Under each end of a cart's welded balance beam hangs a swivel on a slewing ring, and this part joins ring and beam. With the ring's centre as datum, its fixed outer race is 340 mm across with eight M16 threads on a 152 mm radius; the turning race inside it is 250 mm across, and its top lies 6 mm lower. The ring needs a flat, centred seat. Above, the beam's two upright webs are 150 mm apart over their outer faces and are welded to this part. The swivel brings 90 kN, offset by 110 mm in any direction as it turns. The yearly need is 120.

The ring is twice as wide as the beam, so the part overhangs the webs and bends. One side can see half of 90 kN plus 9.9 kN m / 0.304 m, about 78 kN, acting 77 mm outside the web. At that line the plate has 170 mm of width beside its central hole. With 37 mm left under the seat, that gives about 155 N/mm²; a 25 mm plate would go past the yield of S355. So I take 40 mm.

The plate is 370 mm square, which leaves a 15 mm rim round the ring. A 3 mm recess, 0.2 mm wider than the ring, centres it. The 250 mm hole saves 15 kg where nothing bears.

At this thickness the outline is flame-cut. The seat is milled and drilled only once the pad is welded into the beam, because the welds would pull a finished seat out of flat.

The part in build123d (millimetres):

```python
"""Swivel pad, drawn upside down: the ring's seat is on top, and the beam's webs are welded to the face at z = 0."""

from math import cos, radians, sin
from build123d import *

CLEAR = {3: 3.4, 4: 4.5, 5: 5.5, 6: 6.6, 8: 9, 10: 11, 12: 13.5, 16: 17.5, 20: 22}  # ISO 273
LUG_R = 30
TOOLING_HOLE_D = 11  # the welded beam is held down on the mill through these
SLEW_OD = 340
SLEW_OUTER_R = 152
SLEW_BOLTS = 8
PAD, PAD_T, PAD_HOLE_D, RECESS = 370, 40, 250, 3


def polar(radius, angle):
    return radius * cos(radians(angle)), radius * sin(radians(angle))


PAD_TOOLING = [(x, y) for x in (-155, 155) for y in (-155, 155)]
OUTER_RING_BOLTS = [polar(SLEW_OUTER_R, k * 360 / SLEW_BOLTS) for k in range(SLEW_BOLTS)]
SEAT_PLAY = 0.2

with BuildPart() as pad:
    with BuildSketch():
        RectangleRounded(PAD, PAD, LUG_R)
    extrude(amount=PAD_T)
    with Locations((0, 0, PAD_T)):
        CounterBoreHole(PAD_HOLE_D / 2, (SLEW_OD + SEAT_PLAY) / 2, RECESS)  # centres the slewing ring
    with Locations(*OUTER_RING_BOLTS):
        Hole(CLEAR[16] / 2)
    with Locations(*PAD_TOOLING):
        Hole(TOOLING_HOLE_D / 2)

result = pad.part
```
